The front end of a painting robot's forearm joins a steel tube to the wrist and carries the front bearing of a drive shaft. Distances run back along the forearm from the first wrist axis.

- Wrist: flat face at 108 mm, 108 mm across, with a 72 H7 bore 7 mm deep and a 66 mm opening behind it. Eight M5 threads lie on a 95 mm circle, the first at 22.5°; a 5 mm dowel stands at 0°.
- Tube: steel, 82 mm outside, 4 mm wall, starting at 140 mm and permanently joined.
- Shaft: 30 mm, with a bevel gear whose back is at 41 mm. Its bearing (30 × 42 × 7) sits directly behind the gear and takes 0.3 kN of thrust backward, from this gear and from those of two shafts that run inside this one. A 30 × 40 × 7 seal behind that keeps grease out of the tube.
- Bending at the wrist joint: up to 160 N m.
- The bearing must line up with others at the tube's far end.
- 200 a year.

One part must be weldable to the tube and accurate at the bearing. I turn it from S355 bar with stock on the fitting surfaces. After welding and stress relief, the spigot, face, seats and holes are cut in line with the tube's far end, so weld distortion is removed.

A nose 56 mm across reaches through the wrist's opening to 41 mm, with 5 mm of room all round. It holds the bearing against a narrow shoulder, which takes the gears' thrust; the seal sits behind. The rounded corner of the bearing's ring can take up 0.6 mm. A 0.5 mm lead-in on the seal's bore would leave only 0.5 mm of that shoulder flat, and the ring could miss it by 0.1 mm. So this lead-in is 0.1 mm, which leaves 0.9 mm flat and gives the ring at least 0.3 mm to sit on; the seal is pressed in through a tapered sleeve.

The spigot is 71.96 mm across and 6 mm long, so the flange seats before it bottoms. The flange is 108 mm across and 16 mm thick. At 160 N m the most loaded M5 screw sees 4 × 160/(8 × 0.095) = 840 N.

Behind the flange, a 16 mm collar of the tube's diameter keeps the weld away from the joint. A 10 mm lip fits inside the tube, centres it and backs the weld.

CAD program (build123d, mm):

```python
"""Forearm cuff."""

import math
from typing import NamedTuple
from build123d import *

FLIP = Rot(180, 0, 0)
PLAY = 0.02  # off the radius of a spigot or shaft that slides in
GRIP = 0.01  # off the radius of a bearing's seat, N7
LEAD_IN = 0.5
PITCH = {3: 0.5, 4: 0.7, 5: 0.8, 6: 1, 8: 1.25, 10: 1.5, 12: 1.75, 16: 2, 20: 2.5}
CLEAR = {3: 3.4, 4: 4.5, 5: 5.5, 6: 6.6, 8: 9, 10: 11, 12: 13.5, 16: 17.5}


class Holes(NamedTuple):
    """Like holes in one face. The frame's z points out of the metal."""

    on: Location
    spots: list
    d: float
    depth: float
    kind: str = "drill"  # drill, ream and thread go through; tap and dowel are blind; way is drilled and ends in the metal; seat is bored H7 with a lead-in; pocket is milled
    sink: tuple = (0, 0)  # counterbore: diameter, depth


def down(z):
    return Pos(0, 0, z) * FLIP


def polar(r, angle, x=0, y=0):
    return x + r * math.cos(math.radians(angle)), y + r * math.sin(math.radians(angle))


def ring(r, count, first=0, x=0, y=0):
    return [polar(r, first + 360 * k / count, x, y) for k in range(count)]


class Mitre(NamedTuple):
    """A stock mitre gear. Distances count from the point where the shafts' axes cross."""

    module: float
    teeth: int
    face: float
    bore: float
    hub: float
    back: float
    shaft_end: float


LARGE_MITRE = Mitre(2, 30, 9, 30, 40, 41, 31)
TUBE_R = 41
TUBE_WALL = 4
TUBE_FRONT = 140
WRIST_JOINT, WRIST_SPIGOT, WRIST_BOLTS, CUFF_R = 108, 72, ring(47.5, 8, 22.5), 54
TUBE_FIT = TUBE_R - TUBE_WALL - 0.1
WRIST_DOWEL = [(47.5, 0)]  # with a dowel at the tube's far end it sets the first wrist axis parallel to the elbow's
SHAFT_BEARING = (30, 42, 7)
FOREARM_SEAL, SEAL_DEPTH = (30, 40, 7), 15  # behind the bearing at each end of the forearm, it keeps the gears' grease out of the tube
C = LEAD_IN
SEAL_EDGE = 0.1  # lead-in of the seal's bore; a larger one takes away the shoulder that the bearing sits on
CUFF_SEAT = Holes(down(LARGE_MITRE.back), [(0, 0)], SHAFT_BEARING[1] - 2 * GRIP, SHAFT_BEARING[2], "seat")
CUFF_SEAL_SEAT = Holes(down(LARGE_MITRE.back + SHAFT_BEARING[2]), [(0, 0)], FOREARM_SEAL[1], SEAL_DEPTH - SHAFT_BEARING[2], "seat")


def cuff_section(stock=0):
    """With stock, as it is welded on."""
    nose, spigot, seat, face = LARGE_MITRE.back, WRIST_SPIGOT / 2 - PLAY + stock, CUFF_SEAT.d / 2 - stock, WRIST_JOINT - stock
    floor, seal, seal_floor = nose + CUFF_SEAT.depth - stock, CUFF_SEAL_SEAT.d / 2 - stock, nose + SEAL_DEPTH - stock
    return [(28, nose, 1), (28, WRIST_JOINT - 6), (spigot, WRIST_JOINT - 6, C + stock), (spigot, face), (CUFF_R, face), (CUFF_R, WRIST_JOINT + 16, 1.5), (TUBE_R, WRIST_JOINT + 16),
            (TUBE_R, TUBE_FRONT), (TUBE_FIT, TUBE_FRONT), (TUBE_FIT, TUBE_FRONT + 10, 1), (31, TUBE_FRONT + 10, C), (31, WRIST_JOINT + 4), (22, WRIST_JOINT - 5), (22, 64), (18, 60),
            (18, seal_floor), (seal, seal_floor), (seal, floor, SEAL_EDGE), (seat, floor), (seat, nose, C)]


CUFF_HOLES = [Holes(down(WRIST_JOINT), WRIST_BOLTS, CLEAR[5], 16), Holes(down(WRIST_JOINT), WRIST_DOWEL, 5, 16, "ream")]


def corners(section):
    """A half section with its chamfers worked in."""
    points = []
    for k, p in enumerate(section):
        ends = (section[k - 1], section[(k + 1) % len(section)]) if len(p) > 2 else ()
        points += [tuple(p[i] + (q[i] - p[i]) * p[2] / math.dist(p[:2], q[:2]) for i in (0, 1)) for q in ends] or [p]
    return points


def cut(*bodies):
    add(list(bodies), mode=Mode.SUBTRACT)


def drill(tables):
    bores = []
    for holes in tables:
        r, (sink_d, sink) = holes.d / 2, holes.sink
        mouth = [(r + LEAD_IN, 0), (r, -LEAD_IN)] if holes.kind == "seat" else [(sink_d / 2, 0), (sink_d / 2, -sink), (r, -sink)] if sink else [(r, 0)]
        floor = [(r, -holes.depth)]
        if holes.kind == "tap":
            pitch = PITCH[holes.d]
            floor += [(r - pitch / 2, -holes.depth), (r - pitch / 2, -holes.depth - 2 * pitch)]
        if holes.kind == "dowel":
            floor += [(r - 0.15, -holes.depth), (r - 0.15, -holes.depth - 1)]
        half = Face(Wire.make_polygon([(x, 0, z) for x, z in [(0, 0), *mouth, *floor, (0, floor[-1][1])]]))
        tool = Solid.revolve(half, 360, Axis.Z)
        bores += [holes.on * Pos(*spot) * tool for spot in holes.spots]
    if bores:
        cut(*bores)


def make_turned(section, holes=(), *cuts):
    with BuildPart() as piece:
        with BuildSketch(Plane.XZ):
            Polygon(*corners(section), align=None)
        revolve(axis=Axis.Z)
        if cuts:
            cut(*cuts)
        drill(holes)
    return piece.part


result = make_turned(cuff_section(), CUFF_HOLES)
```
